- The upright between a sprung leg and a driven rear wheel.
- Datum: the wheel's axis, where it crosses the leg's vertical axis.
- Above: a chromed rod of 50 mm diameter, whose lower end stands 219 mm above the datum. A 12 mm cross pin holds it at 260 mm.
- A spring cup rests on the strut's top, with a recess 71 mm wide and 12 mm deep whose floor lies at 319 mm.
- Outboard: a round axle flange, 130 mm in diameter, centred on the datum, its inner face 30 mm from the leg's axis.
- Peak loads at wheel-axis height: 3.0 kN forward, half of it 260 mm and half 145 mm outboard; 1.9 kN up, 260 mm outboard; 4.3 kN up, 145 mm outboard.
- Water that gets into strut or rod must run out.
- 6 a year.

The two upward loads bend the strut sideways by 1.9 × 0.26 + 4.3 × 0.145 = 1.1 kN m. At the rod's lower end the forward load adds 3.0 × 0.219 = 0.66 kN m, so about 1.3 kN m in all.

I use thick S355 tube, 68 mm outside, which enters the cup's 71 mm recess, with a 48 mm bore. The top 100 mm is bored to 50.2 mm as a socket for the rod. At the socket's foot, the weakest section, the stress is about 60 MPa, and twist adds 14 MPa of shear.

The lower 135 mm is milled flat, 30 mm from the axis, to seat the axle flange for welding; 6 mm of wall remains there. The strut ends 65 mm below the wheel's axis, level with the flange's edge, and stays open so that it drains. The pin's hole is drilled through strut and rod together, with the wheel pointing straight ahead.

The model, in build123d:

```python
"""Strut. Open below, so that it and the rod drain.
z = 0 is its lower end, 65 mm below the wheel's axis, and +x points outboard; STRUT_TOP and the heights named _Z count from the ground."""

import math
from build123d import *

LOWER_CUP_Z = 602
CUP_RECESS = 12
ROD_D = 50
ROD_PLAY = 0.2
PIN_D = 12
PIN_Z = 555
REAR_TYRE_D = 590
REAR_AXLE_Z = REAR_TYRE_D / 2
STRUT_D, STRUT_BORE, STRUT_Z, STRUT_SOCKET, STRUT_FLAT = 68, 48, 230, 100, 30
STRUT_TOP = LOWER_CUP_Z + CUP_RECESS
FLANGE_D = 130
UP = (Align.CENTER, Align.CENTER, Align.MIN)


def chamfered(section):
    """Corners (diameter, z) of a turned section; a third number breaks that corner at 45 degrees."""
    out = []
    for before, (d, z, *edge), after in zip(section[-1:] + section[:-1], section, section[1:] + section[:1]):
        if not edge:
            out.append((d, z))
            continue
        for other in (before, after):
            step = edge[0] / math.hypot((other[0] - d) / 2, other[1] - z)
            out.append((d + (other[0] - d) * step, z + (other[1] - z) * step))
    return out


def half_section(section):
    """The sketch that a turned piece is revolved from."""
    with BuildSketch(Plane.XZ) as sketch:
        with BuildLine():
            Polyline([(d / 2, z) for d, z in chamfered(section)], close=True)
        make_face()
    return sketch.sketch


STRUT_L = STRUT_TOP - STRUT_Z
STRUT_FLAT_L = REAR_AXLE_Z - STRUT_Z + FLANGE_D / 2 + 5
STRUT = [(STRUT_BORE, 0), (STRUT_D, 0), (STRUT_D, STRUT_L, 1), (ROD_D + ROD_PLAY, STRUT_L, 1), (ROD_D + ROD_PLAY, STRUT_L - STRUT_SOCKET), (STRUT_BORE, STRUT_L - STRUT_SOCKET)]

with BuildPart() as strut:
    revolve(half_section(STRUT), Axis.Z)
    with Locations((STRUT_FLAT + STRUT_D / 2, 0, 0)):  # seat of the flange
        Box(STRUT_D, STRUT_D, STRUT_FLAT_L, align=UP, mode=Mode.SUBTRACT)
    with BuildSketch(Plane.XZ):
        with Locations((0, PIN_Z - STRUT_Z)):
            Circle(PIN_D / 2)
    extrude(amount=STRUT_D, both=True, mode=Mode.SUBTRACT)

result = strut.part
```
